Part to design: the guide in which a table-football rod slides and spins where it passes the side wall.
- Rod: chromed steel tube, 12 mm across. It should slide with less than 10 N in all, without grease.
- Wall: MDF, 12 mm thick, with a 16.5 mm hole. The wall's top edge is 16 mm above the hole's centre.
- A child hanging on the drawn handle with 100 N loads the guide with about 210 N, across the rod.
- On the field side a rubber bumper, 26 mm across, is slammed against it whenever the rod is pulled right out. Every millimetre that it stands into the field shortens the rod's stroke; allow 5 mm at most.
- Outside the wall there is 70 mm before the player's knuckles.
- Eight per table, 160,000 a year.

Acetal runs dry on chrome with little friction and moulds well in this number. The bore is 12.4 mm, so the rod has 0.4 mm of play and can tilt slightly as it bends.

The blows come from the field side, so the flange lies there, 27 mm across and 2.2 mm thick, and passes them to the board. Its radius of 13.5 mm fits under the wall's top edge. A raised hub in its middle, 4 mm high, meets the bumper.

The whole guide is 22.5 mm long. Over that length, 210 N on a 12 mm tube means about 0.8 MPa on average, though a bent rod will press more at the ends.

The shank is 0.08 mm oversize in the hole. It runs 6.5 mm past the outer face and has a bead there for a snap-on collar, so that a rod pushed inwards can't drag the guide out. The bead is smaller than the hole and passes through it. Two slides in the mould form the neck behind it.

CAD program (OpenSCAD, mm):

```openscad
// Bearing. Its flange lies on the wall's inner face, where it takes the bumper's blows.

$fn = 96;

BOARD = 12;
TUBE_D = 12;
PRESS = 0.08;  // interference of the bushes in the wall
// a bush's collar snaps over a bead on its nose
NECK = 0.55;
BEAD = 0.38;
COLLAR_PLAY = 0.3;
BEARING_NOSE = 4;
BEARING_HOLE = 16.5;
BEARING_FLANGE = 27;
BEARING_T = 2.2;
BEARING_H = 4;
BEARING_PLAY = 0.4;
BEARING_ROUND = 1.5;  // fillet on the flange's rim

// A solid of revolution about z from [radius, z] corners.
module turned(outline) {
    rotate_extrude() polygon(outline);
}

// [radius, z] corners from the bore at the flange, through the wall, over the bead and back to the flange.
function bush_shank(bore, hole, collar_t, nose) =
    let (r = bore / 2,
         seat = (hole + PRESS) / 2,
         neck = hole / 2 - NECK,
         catch = -BOARD - collar_t - COLLAR_PLAY)
    [
        [r, 0],
        [r + 0.17, catch - nose],
        [neck - 0.2, catch - nose],
        [neck - 0.1, catch - 1.3],
        [neck + BEAD - 0.02, catch - 0.5],
        [neck + BEAD, catch],
        [neck, catch],
        [neck, -BOARD],
        [seat, 1 - BOARD],
        [seat, 0]
    ];

// Points of an arc of radius r about c, from angle a0 to a1.
function arc(c, r, a0, a1, steps = $fn / 4) =
    [for (i = [0:steps])
        let (a = a0 + (a1 - a0) * i / steps)
        c + r * [cos(a), sin(a)]];

module bearing() {
    bore = TUBE_D + BEARING_PLAY;
    hub = BEARING_HOLE / 2;
    rim = BEARING_FLANGE / 2 - 0.1;
    lean = atan(0.1 / BEARING_T);  // the rim narrows towards its top
    round_centre = [rim - BEARING_ROUND * tan(45 - lean / 2), BEARING_T - BEARING_ROUND];

    turned(concat(
        bush_shank(bore, BEARING_HOLE, BEARING_T, BEARING_NOSE),
        [[BEARING_FLANGE / 2, 0]],
        arc(round_centre, BEARING_ROUND, lean, 90),
        [
            [hub + 0.3, BEARING_T],
            [hub, BEARING_H],
            [bore / 2 + 0.1, BEARING_H]
        ]
    ));
}

bearing();
```
